- Links a shaft in a pool robot's side wall to the ring gear inside a wheel. Six per robot, 180,000 a year.
- Datum: the inner end of the teeth, outward positive.
- Ring gear: 94 internal teeth, module 2, 20°, centres 77 mm away, from 0.5 to 21.5; ratio 94:17.
- Bush: bore 16.4 mm at its outer end, narrowing 0.6° a side inward; it spans −0.5 to −23.5.
- Driven part: its face is at −24, with a hexagonal socket 12.1 mm across flats and 9 deep, and a central pilot for a 3.9 mm screw (head 7.4) put in from outside.
- Peak torque 1.2 N m, either way, at 120 rpm.
- Runs in pool water.

Gear, shaft and coupling can be one piece. Acetal suits all three: it slides in the bush, keeps its size in water and is strong enough in the teeth. The peak gives 1.2/0.017 = 71 N at the pitch circle. With 14.5 mm in mesh that is about 8 MPa at the root.

The 17 teeth are 15 mm long. The journal starts at 16 mm and tapers at 0.6 degrees like the bush, keeping about 0.2 mm of clearance a side. It ends in a shoulder at −24 that seats on the driven part. The hexagon beyond carries the torque, so the screw only clamps.

The hexagon is 8.3 mm long in a 9 mm socket. The gate sits on its end, and the 0.7 mm left over keeps the vestige off the socket's floor.

The screw's head goes deep inside the hollow journal. That bore and a recess in the gear keep the walls near 3 mm, so the teeth don't sink.

CAD program (FreeCAD, mm):

```python
"""Pinion. Meshes with a wheel's ring; its hexagon fits into an idler gear or a brush core."""

import math
import FreeCAD as App
import Part
from FreeCAD import Vector

WALL = 3
SLIGHT = math.tan(math.radians(0.6))  # ribs, bores and teeth
GATE_SINK = 0.7  # room for the vestige of a gate
MODULE = 2
PINION_TEETH = 17
BACKLASH = 0.4
PINION_X = 176.5
PINION_FACE = 15
SHAFT_D = 16
HEX = 12
GEAR_X, GEAR_FACE = 141.5, 10.5


def teeth(count, z, thin, tip, root):
    """An involute outline, 20 degrees, with a tooth on +X and each flank set back by thin."""
    pitch = MODULE * count / 2
    base = pitch * math.cos(math.radians(20))

    def involute(r):
        return math.sqrt(max(r * r / base**2 - 1, 0)) - math.acos(min(base / r, 1))

    def spot(k, r, way):
        half = math.pi / count / 2 - thin / pitch + involute(pitch) - involute(r)
        angle = 2 * math.pi * k / count + way * half
        return Vector(r * math.cos(angle), r * math.sin(angle), z)

    # the root lies inside the base circle, so a radial line leads to each flank
    radii = [root, base, base + 0.45 * (tip - base), tip]
    edges = []
    for k in range(count):
        a0, a1, a2, a3 = [spot(k, r, -1) for r in radii]
        b0, b1, b2, b3 = [spot(k, r, 1) for r in radii]
        edges += [
            Part.makeLine(a0, a1),
            Part.Arc(a1, a2, a3).toShape(),
            Part.makeLine(a3, b3),
            Part.Arc(b3, b2, b1).toShape(),
            Part.makeLine(b1, b0),
            Part.makeLine(b0, spot((k + 1) % count, root, -1)),
        ]
    return Part.Wire(edges)


def spur(count, face):
    pitch = MODULE * count / 2
    sections = [
        teeth(count, z, BACKLASH / 4 + z * SLIGHT, pitch + MODULE - z * SLIGHT, pitch - 1.25 * MODULE - z * SLIGHT)
        for z in (0, face)
    ]
    return Part.makeLoft(sections, True, True)


def hexagon(across, z):
    r = across / math.sqrt(3)
    points = [Vector(r * math.cos(k * math.pi / 3), r * math.sin(k * math.pi / 3), z) for k in range(6)]
    return Part.makePolygon(points + points[:1])


shoulder = GEAR_X + GEAR_FACE + 0.5 - PINION_X
pinion = spur(PINION_TEETH, PINION_FACE)
shaft = Part.makeCone(SHAFT_D / 2, SHAFT_D / 2 + shoulder * SLIGHT, -shoulder, Vector(0, 0, 0), Vector(0, 0, -1))
# it seats on its shoulder; the gated end stays off the socket's floor
drive = Part.makeLoft([hexagon(HEX - 0.2, shoulder - 9 + GATE_SINK), hexagon(HEX, shoulder)], True, True)
pinion = pinion.fuse(shaft).fuse(drive)

# stepped bore: radii at the lower and upper end, and their heights
for r0, r1, z0, z1 in (
    (11.6, 11.9, WALL, PINION_FACE + 1),
    (4.7, 5.1, shoulder + 2, WALL),
    (2.05, 2.25, -40, shoulder + 2),
):
    pinion = pinion.cut(Part.makeCone(r0, r1, z1 - z0, Vector(0, 0, z0)))

result = pinion
Part.show(result)
```
